This lid closes the electronics tub of a robotic mower against hose water; we need 15,000 a year. Heights are from the tub's rim, and y runs forward from the axle. The rim is 292 mm wide at the back, 224 in front, from y -32 to 425, with a 4.2 x 4 mm sponge ring flush in it. Inside, an 82 mm gear at y 192 and its pinion at y 144 reach 33.3 high; the gear's 14 mm shaft comes out through a 13.5 x 2 O-ring, and the lid must stop it after 270 degrees against 3 N m, by a 4 mm wide dog that stands on the gear's web 12 to 22 mm from its axis. The top cover is screwed on at (±21, 192), 74.8 high, and (±108, -42), 66 high, with 6.2 mm pegs at (±45, 365), 32 high. A rear plate at y -49, screwed at x ±36 and ±88 (44.5 and 8.5 high), passes on a 110 N lift. Sockets need one 16 mm and two 10 mm holes, and a glued-on 12 mm vent membrane covers a 3 mm one. A sensor board (±20, 408) reads a magnet 14 high. At y 87 a plunger descends to 48.

The lid has to be stiff between its screws and take a lift, so I mould it in PC-ABS with 3.5 mm walls. A hump 46 mm high covers gear and main board and stays 2 mm under the plunger. In front it drops to 10 mm, which leaves 4 mm to the magnet.

A tongue 1.5 mm deep squeezes the 4 mm sponge by over a third. The 17 screws come from below into blind bosses on the flange, so none opens a way for water. The longest gap between them, 148 mm across the back, is where I would look for a leak first.

A hollow sector hangs from the roof over the gear and stops it at both ends of its turn. A sleeve round the shaft seats the O-ring. Two hollow chimneys outside the seal carry the rear cover screws. A low fence round the plunger's foot keeps any loose cable from under it, and is open at both ends so that water leaves.

The model, in CadQuery:

```python
"""Chassis lid. z is up from the floor that the dock stands on. The brief's heights are from LID_Z, the top of the tub's rim; RIM_Z is the bottom of the seal's groove in it."""

import math
import cadquery as cq

WALL = 3.5  # chassis tub and lid
FRAME = 3  # flanges, plates and carriers
SKIN = 3.2  # outer covers
DRAFT = 1
FINE_DRAFT = 0.6  # bosses, ribs and deep pockets
BIG = dict(boss=8, pilot=3.1, clear=4.4)  # 3.9 mm screws for plastics
SMALL = dict(boss=6.2, pilot=2.3, clear=3.3)  # 2.9 mm screws for plastics
FAR = 400  # past the whole mower
REAR = "XZ"  # sketches in x and z, raised toward -y
TUB_PLAN = [(146, -32, 7), (146, 110, 20), (112, 146, 20), (112, 425, 30)]  # right half at the rim
RIM_Z, LIP = 160, 4
LID_Z = RIM_Z + LIP
FLANGE = 5.5
LID_SCREWS = [(122, -43), (74, -43), (157, 45), (157, 102), (134, 139), (123, 220), (123, 305), (123, 395), (0, 436)]  # right half
HUMP_PLAN, HUMP_Z, DOME_Z = [(106, -31.5, 8), (106, 280, 30)], 210, 174
BRIDGE_Z = 187
KNOB_Y = 192
KNOB_Z = 243
MODULE = 1
GEAR_TEETH = 80
PINION_TEETH = 16
GEAR_W = 7
GEAR_Z = BRIDGE_Z + FRAME + 0.3
SCREW_Y = KNOB_Y - MODULE * (GEAR_TEETH + PINION_TEETH) / 2
DOG_AT = 45
DOG_W = 4
STOP_Y = 87
STOP_MAGNET_Y = 42
PLUNGER_FOOT = [(5, STOP_MAGNET_Y - STOP_Y - 6, 4.5), (11, 10, 9)]  # about the button's middle
COVER_SCREW = (21, KNOB_Y, KNOB_Z - 1 - SKIN)  # under the knob
DECK_SCREW = (108, -42, 230)  # from below, up two chimneys of the lid
COVER_PEG = (45, 365)
BUMP_MAGNET_Y = 408
PLATE_Y = -52  # outer face of the rear plate
GRIP_SCREW = (36, 208.5)  # through the rear plate into the lid
LID_PLATE_SCREW = (88, 172.5)
HALL_HOLE = 20
BUMP_DEPTH = WALL + 2


def both(half):
    """A whole outline from its right half."""
    return [*half, *((-p[0], *p[1:]) for p in half[::-1] if p[0])]


def pair(places):
    """Each place and its mirror image."""
    return [(side * p[0], *p[1:]) for p in places for side in ((1, -1) if p[0] else (1,))]


def tan(angle):
    return math.tan(math.radians(angle))


def outline(points, z=0, inset=0):
    """A wire through corners (x, y, radius), anticlockwise and drawn in by inset, at height z."""
    corners = [cq.Vector(p[0], p[1]) for p in points]
    path = cq.Workplane("XY", origin=(0, 0, z))
    for k, here in enumerate(corners):
        come = (here - corners[k - 1]).normalized()
        go = (corners[(k + 1) % len(corners)] - here).normalized()
        turn = math.atan2(come.cross(go).z, come.dot(go))
        inward = cq.Vector(-come.y - go.y, come.x + go.x).normalized()
        here = here + inward * (inset / math.cos(turn / 2))
        r = points[k][2] if len(points[k]) > 2 else 0
        if r:
            r -= math.copysign(inset, turn * inset) if inset else 0
        leg = r * math.tan(abs(turn) / 2)
        start = here - come * leg
        path = path.lineTo(start.x, start.y) if k else path.moveTo(start.x, start.y)
        if r:
            middle = here + inward * math.copysign(r / math.cos(turn / 2) - r, turn)
            end = here + go * leg
            path = path.threePointArc((middle.x, middle.y), (end.x, end.y))
    return path.close()


def prism(points, z0, z1, draft=0, inset=0):
    """The outline at z0, raised to z1 and narrowing by the draft."""
    if not draft:
        return outline(points, z0, inset).extrude(z1 - z0)
    ends = [outline(points, z0, inset).val(), outline(points, z1, inset + abs(z1 - z0) * tan(draft)).val()]
    # a ruled loft whose flat sides are true planes
    faces = [
        f if f.geomType() in ("PLANE", "CONE") else cq.Face.makeFromWires(f.outerWire())
        for f in cq.Solid.makeLoft(ends, True).Faces()
    ]
    return cq.Workplane(obj=cq.Solid.makeSolid(cq.Shell.makeShell(faces)))


def turned(profile, places, at="XY"):
    """A profile of (radius, z) revolved about the upright through each place."""
    solid = cq.Workplane("XZ").polyline(profile).close().revolve(360, (0, 0, 0), (0, 1, 0)).val()
    return cq.Workplane(at).pushPoints(places).eachpoint(lambda loc: solid.moved(loc), True)


def peg(places, d, z0, z1, draft=0, at="XY"):
    """A round of diameter d at z1 that widens toward z0 by the draft."""
    return turned([(0, z0), (d / 2 + abs(z1 - z0) * tan(draft), z0), (d / 2, z1), (0, z1)], places, at)


def boss(places, root, tip, screw=BIG, at="XY"):
    return peg(places, screw["boss"], root, tip, FINE_DRAFT, at)


def pilot(places, mouth, floor, screw=BIG, at="XY"):
    """A cored hole for a thread-forming screw: straight where the screw grips, drafted below."""
    r, way, deep = screw["pilot"] / 2, math.copysign(1, floor - mouth), abs(floor - mouth)
    grip = [(r, mouth + way * 12), (r - (deep - 12) * tan(FINE_DRAFT), floor)] if deep > 15 else [(r, floor)]
    return turned([(0, mouth), (r + 0.3, mouth), (r, mouth + way * 0.5), *grip, (0, floor)], places, at)


def rib(a, b, root, tip, t=1.6):
    """A drafted rib from a to b, t thick at its tip."""
    across = cq.Vector(a[1] - b[1], b[0] - a[0]).normalized() * (t / 2)
    corners = [(p[0] + s * across.x, p[1] + s * across.y) for p, s in ((a, -1), (b, -1), (b, 1), (a, 1))]
    return prism(corners, tip, root, -FINE_DRAFT)


LID_SLEEVE_TOP = 216
PLATE_BACK = PLATE_Y + FRAME


def flange():
    """The flange of the lid, with an ear from the nearest wall round each screw."""
    plate = prism(both(TUB_PLAN), LID_Z, LID_Z + FRAME, inset=-FLANGE)
    wall = [cq.Vector(p[0], p[1]) for p in both(TUB_PLAN)]
    for x, y in pair(LID_SCREWS):
        screw, feet = cq.Vector(x, y), []
        for a, b in zip(wall, wall[1:] + wall[:1]):
            along = (b - a).normalized()
            feet.append(a + along * min(max((screw - a).dot(along), 0), (b - a).Length))
        root = min(feet, key=lambda foot: (screw - foot).Length)
        out = (screw - root).normalized() * 5
        aside = cq.Vector(-out.y, out.x)
        ear = [(root - aside, 0), (screw + out - aside, 4.5), (screw + out + aside, 4.5), (root + aside, 0)]
        plate = plate.union(prism([(p.x, p.y, r) for p, r in ear], LID_Z, LID_Z + FRAME))
    return plate


SEAL_H, SEAL_SQUEEZE = 4, 1.5  # closed-cell sponge, soft enough for the lid to lie flat between its screws
LID_SOCKETS = {"cover": (-60, 50, HUMP_Z, 16), "tail": (55, -12, HUMP_Z, 10), "head": (-20, 380, DOME_Z, 10)}  # sealed plugs for all that lies outside: x, y, z, hole
VENT = (-85, 160)
BUMP_Z = DOME_Z - BUMP_DEPTH  # the face of the bump board that lies on the bosses
BUMP_BOSSES = pair([(HALL_HOLE, BUMP_MAGNET_Y)])
GEAR_WEB = 2.6
FENCE_TOP, FENCE_T, FENCE_ROOM, FENCE_DRAIN = 220, 1.6, 2, 3  # round the foot of the STOP plunger


def lid_body(depth):
    dome = prism(both(TUB_PLAN), LID_Z + 1 - depth, DOME_Z - depth, 10, 0.5 + depth * 0.85)
    return dome.union(prism(both(HUMP_PLAN), LID_Z + 1 - depth, HUMP_Z - depth, 2, depth))


def chimneys(depth=0):
    x, y, z = DECK_SCREW
    return peg(pair([(x, y)]), 12.2 - 2 * depth, LID_Z - depth, z - 1.5 * depth, FINE_DRAFT)


def dog_sector():
    """Hangs over the gear; the dog meets one flank or the other."""
    apex = (DOG_W / 2 + 0.05) / math.sin(math.radians(DOG_AT))
    sector = prism(both([(0, apex), (15.5, apex + 15.5), (0, 25)]), GEAR_Z + GEAR_WEB + 0.5, HUMP_Z - 2, -FINE_DRAFT)
    core = prism(both([(5, 11.5), (11.5, 18), (0, 22.6)]), GEAR_Z, HUMP_Z - WALL, FINE_DRAFT)
    return sector.cut(core).translate((0, KNOB_Y, 0))


def plunger_fence():
    """Keeps the cover's harness from under the STOP plunger; water leaves at both ends."""
    outer = prism(both(PLUNGER_FOOT), FENCE_TOP, HUMP_Z - 1, -DRAFT, -FENCE_ROOM - FENCE_T)
    inner = prism(both(PLUNGER_FOOT), FENCE_TOP, HUMP_Z - 1, DRAFT, -FENCE_ROOM)
    drains = prism(both([(FENCE_DRAIN / 2, -FAR / 2), (FENCE_DRAIN / 2, FAR / 2)]), HUMP_Z - 2, FENCE_TOP + 1, -DRAFT)
    return outer.cut(inner).cut(drains).translate((0, STOP_Y, 0))


plan, top = both(TUB_PLAN), LID_Z + FRAME
seal_z = RIM_Z + SEAL_H - SEAL_SQUEEZE
x, y, deck_z = DECK_SCREW
deck_screws = pair([(x, y)])
cover_screws, cover_z = pair([COVER_SCREW[:2]]), COVER_SCREW[2]
knob, pinion = [(0, KNOB_Y)], [(0, SCREW_Y)]

# each chimney stands on an ear of the flange, and is webbed to the hump and to the next screw's boss
webs = (
    prism([(x - 14, y + 6), (x - 7, y - 5.5), (LID_SCREWS[0][0], y - 5.5), (LID_SCREWS[0][0], y + 6)], LID_Z, top)
    .union(rib((x - 2.5, y + 4.5), (x - 7.5, y + 13.5), top - 1, HUMP_Z - 2, 2))
    .union(rib((x + 4.5, y), (x + 11.5, y - 0.7), top - 1, top + 9.5, 2.4))
)
band = prism(plan, LID_Z, seal_z, inset=-2.2).cut(prism(plan, LID_Z, seal_z, inset=-0.2))

lid = (
    flange()
    .union(webs)
    .union(webs.mirror("YZ"))
    .union(lid_body(0))
    .union(band)
    .union(boss(pair([LID_PLATE_SCREW]), 29.5, -PLATE_BACK, at=REAR))
    .union(boss(pair([GRIP_SCREW]), 26, -PLATE_BACK, at=REAR))
    .union(chimneys())
    .cut(lid_body(WALL))
    .cut(chimneys(2))
)

# these two keep gear and pinion down
gear_stop = peg(knob, 20, HUMP_Z - 2, GEAR_Z + GEAR_WEB + 0.3, DRAFT)
pinion_stop = peg(pinion, 10, HUMP_Z - 2, GEAR_Z + GEAR_W + 0.3, DRAFT).cut(peg(pinion, 6, GEAR_Z, HUMP_Z - WALL, DRAFT))

lid = (
    lid.union(dog_sector())
    .union(plunger_fence())
    .union(boss(pair(LID_SCREWS), top - 1, top + 10))
    .union(boss(cover_screws, HUMP_Z - 1, cover_z))
    .union(boss(BUMP_BOSSES, DOME_Z - 1, BUMP_Z, SMALL))
    .union(boss(BUMP_BOSSES, DOME_Z - 1, BUMP_Z + 8.5, SMALL))
    .union(peg(pair([COVER_PEG]), 10, DOME_Z - 1, 203, FINE_DRAFT))
    .union(peg(knob, 21, HUMP_Z - 1, LID_SLEEVE_TOP, DRAFT))
    .union(gear_stop)
    .union(pinion_stop)
)

peg_core = [(0, DOME_Z), (2.3, DOME_Z), (2.55, 196), (3.08, 196), (3.17, 204), (0, 204)]
sleeve_bore = [
    (0, GEAR_Z),
    (7.4, GEAR_Z),
    (7.15, LID_SLEEVE_TOP - 2.6),
    (8.6, LID_SLEEVE_TOP - 2.6),
    (8.6, LID_SLEEVE_TOP + 1),
    (0, LID_SLEEVE_TOP + 1),
]
lid = (
    lid.cut(pilot(pair(LID_SCREWS), LID_Z, top + 8))
    .cut(pilot(cover_screws, cover_z, HUMP_Z - 0.5))
    .cut(pilot(BUMP_BOSSES, BUMP_Z, BUMP_Z + 7, SMALL))
    .cut(pilot(pair([LID_PLATE_SCREW, GRIP_SCREW]), -PLATE_BACK, 31, at=REAR))
    .cut(peg(deck_screws, BIG["clear"], deck_z - 4, deck_z + 1))
    .cut(turned(peg_core, pair([COVER_PEG])))
    .cut(turned(sleeve_bore, knob))
    .cut(peg([VENT], 3, HUMP_Z - 4, HUMP_Z + 1))
)
for x, y, z, d in LID_SOCKETS.values():
    lid = lid.cut(peg([(x, y)], d, z - WALL - 1, z + 1))

result = lid
```
